This is the pressure body of a shaker's 63 kN hydraulic cylinder. A 99.76 mm piston, 70 mm long, travels 125 mm each way from the middle at up to 1.3 m/s; the oil must brake it over the last 25 mm, and let it restart at 50 bar. Supply is 280 bar, with peaks of 600. At each end a bearing head enters with a 99.97 mm spigot, 14 mm long, with a slot 20 mm wide and 1 mm deep across its tip, in line with the manifold; the head takes its bearing oil from the end face inside a 136 mm circle, and has twelve M12 screws on 160 mm; the front head has ten M10 more on 156 mm. From the middle, with plus toward the front head, a manifold 88 mm off the axis has chamber ports at ±127 mm, 7 mm aside, bearing-oil ports at ±68 mm, 14 mm to the other side, and M8 screws at 122, 100, -122 and -144 mm, 37 mm to each side. A terminal box sits opposite, on two M6 screws at 34 and -6 mm, a pressure sensor on a third side at -127 mm, on four M4 screws in a 20 mm square. A lifting fork's trunnions screw into M12 threads at -70 mm, one on the sensor's side and one across from it. Yearly need: 36.

Piston, stroke and two spigots add up to the length: 70 + 250 + 28 = 348 mm. I turn it from thick C45 tube of 205 mm and mill four flats, 176 mm across, so that manifold, box and sensor each get a flat face. The ends stay wide enough for the M12 circle.

The brakes are ground into the bore. Past each port the radial gap round the piston is 0.10 mm, and over the last few millimetres it narrows to 0.03 mm, so the oil has an ever harder way out. That same gap would starve the piston when it starts back. A slanted drilling therefore leads from each port's mouth to the spigot's tip, where the slot lets the oil on to the piston's face, with an M8 thread for a check valve. It begins on a milled flat, so the drill can't walk.

Bearing oil runs through 8 mm drillings to a recess in each end face, 136 mm wide and 2.7 mm deep.

The model, in CadQuery:

```python
"""Barrel."""

import math
import cadquery as cq


def sin(angle):
    return math.sin(math.radians(angle))


def cos(angle):
    return math.cos(math.radians(angle))


def polar(r, angle):
    return (r * cos(angle), r * sin(angle))


STROKE = 125
BORE = 100
PISTON_PLAY = 0.24
PISTON_AT = -349
PISTON_L = 70
CUSHION_L, CUSHION_GAPS, CUSHION_TAPER, WAY_D, PORT_GROOVE_D = 25, (0.1, 0.03), (17, 21), 16, 105
CHAMBER_Z = STROKE + PISTON_L / 2 - CUSHION_L - WAY_D / 2
START_SLANT = 49
START_THREAD = 33
START_CORE = 37
START_SPOT = (9, 18)
START_WAY = (3, 16)
BARREL_L, BARREL_D, BARREL_FLAT, GALLERY_D, GALLERY_DEPTH, BARREL_LIFT_Z = 348, 205, 88, 136, 2.7, -70
LEAK_ANGLE = 150
BOLT_R = 80
BOLT_ANGLES = range(15, 360, 30)
KEEPER_R = 78
KEEPER_ANGLES = [a for a in range(0, 360, 30) if a % 180 != LEAK_ANGLE]
STACK_AT = -411
MANIFOLD_SCREWS = [(x, y) for x in (-37, 37) for y in (184, 162, -60, -82)]
CHAMBER_PORTS = [(7, PISTON_AT - STACK_AT + end * CHAMBER_Z) for end in (1, -1)]
FEED_PORTS = [(-14, 130), (-14, -6)]
SENSOR_SCREWS = [(x, y) for x in (-10, 10) for y in (-10, 10)]
BOX_AT = -335
BOX_SCREWS = [(0, -20), (0, 20)]
PITCH = {4: 0.7, 6: 1, 8: 1.25, 10: 1.5, 12: 1.75}
LEAD = 0.5


def hole_body(d, depth, tap=0, thread=0, spot=None):
    """A drilled hole that runs down from the origin, with a drill point; spot is the (diameter, depth) of a wider mouth."""
    mouth = (tap or d) / 2
    if spot:
        steps = [(spot[0] / 2, LEAD), (spot[0] / 2, -spot[1]), (mouth, -spot[1])]
    else:
        steps = [(mouth, LEAD)]
    if tap:
        steps += [(mouth, -thread), (d / 2, -thread)]
    steps += [(d / 2, -depth), (0, -depth - 0.3 * d), (0, LEAD)]
    return cq.Workplane("XZ").polyline(steps).close().revolve(360, (0, 0, 0), (0, 1, 0)).val()


def tapped(size, thread, depth=None, spot=None):
    pitch = PITCH[size]
    return hole_body(round(size - pitch, 1), depth or thread + math.ceil(3 * pitch), size, thread, spot)


def holes(plane, points, body):
    """Copies of a hole at points of a plane that faces out of the part."""
    return cq.Workplane(plane).pushPoints(points).eachpoint(lambda loc: body.moved(loc), True)


def groove(r, root, start, end):
    return [(r, start), (root, start), (root, end), (r, end)]


STACK = cq.Plane((BARREL_FLAT, 0, STACK_AT - PISTON_AT), (0, 1, 0), (1, 0, 0))
BOX = cq.Plane((-BARREL_FLAT, 0, BOX_AT - PISTON_AT), (0, -1, 0), (-1, 0, 0))
BARREL_ENDS = [cq.Plane((0, 0, end * BARREL_L / 2), (1, 0, 0), (0, 0, end)) for end in (1, -1)]
REAR_SENSOR = cq.Plane((0, BARREL_FLAT, -CHAMBER_Z), (0, 0, -1), (0, 1, 0))
PISTON_R, CUSHION_AT = (BORE - PISTON_PLAY) / 2, CHAMBER_Z + WAY_D / 2
CUSHION_WIDE, CUSHION_TIGHT = (PISTON_R + gap for gap in CUSHION_GAPS)
CUSHION = [(r, CUSHION_AT + z) for r, z in (
    (CUSHION_WIDE, 1), (CUSHION_WIDE, CUSHION_TAPER[0]), (CUSHION_TIGHT, CUSHION_TAPER[1]),
    (CUSHION_TIGHT, CUSHION_L), (BORE / 2, CUSHION_L + 1))]
BARREL_END = [*groove(BORE / 2, PORT_GROOVE_D / 2, CUSHION_AT - WAY_D, CUSHION_AT), *CUSHION,
              (BORE / 2, BARREL_L / 2 - 5), (BORE / 2 + 1, BARREL_L / 2 - GALLERY_DEPTH), (GALLERY_D / 2, BARREL_L / 2 - GALLERY_DEPTH),
              (GALLERY_D / 2, BARREL_L / 2), (BARREL_D / 2 - 2, BARREL_L / 2), (BARREL_D / 2, BARREL_L / 2 - 2)]
BARREL = BARREL_END + [(r, -z) for r, z in BARREL_END[::-1]]


def make_barrel():
    barrel = (
        cq.Workplane("XZ")
        .polyline(BARREL)
        .close()
        .revolve(360, (0, 0, 0), (0, 1, 0))
        .intersect(cq.Workplane("XY").box(2 * BARREL_FLAT, 2 * BARREL_FLAT, 2 * BARREL_L))
    )

    for plane in BARREL_ENDS:
        barrel = barrel.cut(holes(plane, [polar(BOLT_R, a) for a in BOLT_ANGLES], tapped(12, 23, 27)))
    barrel = barrel.cut(holes(BARREL_ENDS[0], [polar(KEEPER_R, a) for a in KEEPER_ANGLES], tapped(10, 17, 20)))

    # for the lifting fork's trunnions
    for side in (-1, 1):
        trunnion = cq.Plane((0, side * BARREL_FLAT, BARREL_LIFT_Z), (1, 0, 0), (0, side, 0))
        barrel = barrel.cut(holes(trunnion, [(0, 0)], tapped(12, 22, 26)))

    barrel = barrel.cut(holes(REAR_SENSOR, [(0, 0)], hole_body(4, 37, spot=(10, 1.1))))
    barrel = barrel.cut(holes(REAR_SENSOR, SENSOR_SCREWS, tapped(4, 8)))

    # oil to the bearings' galleries
    for end in (-1, 1):
        gallery = cq.Plane((58, FEED_PORTS[0][0], end * BARREL_L / 2), (1, 0, 0), (0, 0, end))
        barrel = barrel.cut(holes(gallery, [(0, 0)], hole_body(8, 108)))

    barrel = barrel.cut(holes(STACK, CHAMBER_PORTS, hole_body(WAY_D - 0.5, 39)))
    barrel = barrel.cut(holes(STACK, FEED_PORTS, hole_body(8, 30)))
    barrel = barrel.cut(holes(STACK, MANIFOLD_SCREWS, tapped(8, 15)))
    barrel = barrel.cut(holes(BOX, BOX_SCREWS, tapped(6, 17)))

    # from each port's mouth to its cushion's end
    for end in (1, -1):
        way = cq.Plane((BARREL_FLAT, CHAMBER_PORTS[0][0], end * CHAMBER_Z), (0, 1, 0),
                       (sin(START_SLANT), 0, -end * cos(START_SLANT)))
        barrel = barrel.cut(holes(way, [(0, 0)], tapped(8, START_THREAD, START_CORE, START_SPOT)))
        barrel = barrel.cut(holes(way, [(0, 0)], hole_body(START_WAY[0], START_CORE + START_WAY[1])))
    return barrel


result = make_barrel()
```
